A belt drive turns the left tool holder of a cutting head, and this shelf carries its servo bridge and its idler on the holder housing's inner side. With the origin on the holder's axis at the housing's underside (x outward, y to the gantry, z up), the housing's face is at x -38 with M3 threads at y 23 and 39.5, z 55, and its ledge lies at z 51 behind y 38.5; the bridge's 7 mm wide foot stands at z 59 from x -66, held from below by M3 screws at x -62, y 47.5 and 63.5, and must shift 1 mm each way along y. The idler stands on the same face on an M5 screw at (-47.5, 17), the belt passes from z 60 up and pulls the bridge toward the holder with 100 N, and 300 are made a year.

Ledge and belt leave 8 mm between z 51 and 59, and the shelf fills it. It is milled from 6061. It is 28 mm wide under the bridge and only 20 mm beside the idler, with a 4.5 mm radius in the corner between them.

The belt pulls the shelf partly against the housing and partly along it, so two M3 x 20 screws, which hold it by friction, are enough. Their heads sit 14 mm from the housing, which leaves 6 mm of thread in it. Their 6 mm counterbores leave just 1 mm of skin above and below, the price of a thin shelf.

The bridge screws pass slots with 2 mm of travel, which take up the belt's slack. Their heads lie in a recess 3.5 mm deep, so they stay above the underside, with 4.5 mm of metal over them. The idler's M5 thread uses the full 8 mm.

CAD program (build123d, mm):

```python
"""Left shelf.

Drawn with x outward, then mirrored: in the finished solid x points inward, and the housing's face is at x 38.
"""

from build123d import *

RIGHT = (1, 0, 0)
LEFT = (-1, 0, 0)
UP = (0, 0, 1)
SIDES = (-1, 1)
CLEARANCE = {2.5: 2.9, 3: 3.4, 4: 4.5, 5: 5.3}
COUNTERBORE = {3: 6, 4: 7.5}
HOUSING_W = 76
HOUSING_H = 59
HALF = HOUSING_W / 2
LEDGE_H = 51
SHELF_X, SHELF_STEP_X, SHELF_Y0, SHELF_STEP_Y, SHELF_Y1 = -66, -58, 5, 32.5, 68.5
SHELF_SCREWS, SHELF_SCREW_GRIP = [(-HALF, y, 55) for y in (23, 39.5)], 14
BRIDGE_W = 40
PINION = (SHELF_X + BRIDGE_W / 2, 55.5)
BRIDGE_SCREW_X, BRIDGE_SCREW_PITCH, BRIDGE_SCREW_GRIP, BRIDGE_TRAVEL = -62, 16, 4.5, 2
BRIDGE_SCREWS = [(BRIDGE_SCREW_X, PINION[1] + s * BRIDGE_SCREW_PITCH / 2, HOUSING_H) for s in SIDES]
IDLER = (-47.5, 16)
IDLER_THROW = 1
IDLER_SCREW = (IDLER[0], IDLER[1] + IDLER_THROW)


def moved(points, way, by=1):
    return [tuple(Vector(p) + Vector(way) * by) for p in points]


def facing(point, way=UP):
    """A place whose Z points the given way; its X is the X of the frame, or its Z where that can't be."""
    across = RIGHT if abs(way[0]) < 1e-9 else UP
    return Location(Plane(point, x_dir=across, z_dir=way))


def span(u0, u1, v0, v1, r=0, mode=Mode.ADD):
    """A rectangle in the open sketch, by its limits."""
    with Locations(((u0 + u1) / 2, (v0 + v1) / 2)):
        if r:
            RectangleRounded(abs(u1 - u0), abs(v1 - v0), r, mode=mode)
        else:
            Rectangle(abs(u1 - u0), abs(v1 - v0), mode=mode)


def corners(sketch, *points):
    return [sketch.vertices().sort_by_distance((*p, 0))[0] for p in points]


def drill(mouths, way, d, depth, lead_in=0):
    """Holes into a face that looks the given way."""
    down = (Align.CENTER, Align.CENTER, Align.MAX)
    with Locations(*[facing(p, way) for p in mouths]):
        Cylinder(d / 2, depth, align=down, mode=Mode.SUBTRACT)
        if lead_in:
            Cone(d / 2, d / 2 + lead_in, lead_in, align=down, mode=Mode.SUBTRACT)


def counterbore(seats, way, d, grip, above):
    """Holes for cap screws whose heads bear at the given points."""
    drill(seats, way, CLEARANCE[d], grip)
    drill(moved(seats, way, above), way, COUNTERBORE[d], above)


hand = -1

with BuildPart() as shelf:
    with BuildSketch(Plane.XY.offset(LEDGE_H)) as plan:
        span(SHELF_X, -HALF, SHELF_STEP_Y, SHELF_Y1)
        span(SHELF_STEP_X, -HALF, SHELF_Y0, SHELF_STEP_Y)
        fillet(corners(plan, (SHELF_X, SHELF_STEP_Y), (SHELF_STEP_X, SHELF_Y0)), 3)
        fillet(corners(plan, (SHELF_STEP_X, SHELF_STEP_Y)), 4.5)
    extrude(amount=HOUSING_H - LEDGE_H)
    counterbore(moved(SHELF_SCREWS, LEFT, SHELF_SCREW_GRIP), LEFT, 3, SHELF_SCREW_GRIP, 15)
    with BuildSketch(Plane.XY.offset(LEDGE_H)):
        with Locations(*[p[:2] for p in BRIDGE_SCREWS]):
            SlotCenterToCenter(BRIDGE_TRAVEL, CLEARANCE[3], rotation=90)
    extrude(amount=HOUSING_H - LEDGE_H, mode=Mode.SUBTRACT)
    with BuildSketch(Plane.XY.offset(LEDGE_H)):
        with Locations((BRIDGE_SCREW_X, PINION[1])):
            SlotCenterToCenter(BRIDGE_SCREW_PITCH + BRIDGE_TRAVEL, COUNTERBORE[3], rotation=90)
    extrude(amount=HOUSING_H - LEDGE_H - BRIDGE_SCREW_GRIP, mode=Mode.SUBTRACT)
    drill([(*IDLER_SCREW, HOUSING_H)], UP, 5, HOUSING_H - LEDGE_H)
    if hand < 0:
        mirror(about=Plane.YZ, mode=Mode.REPLACE)

result = shelf.part
```
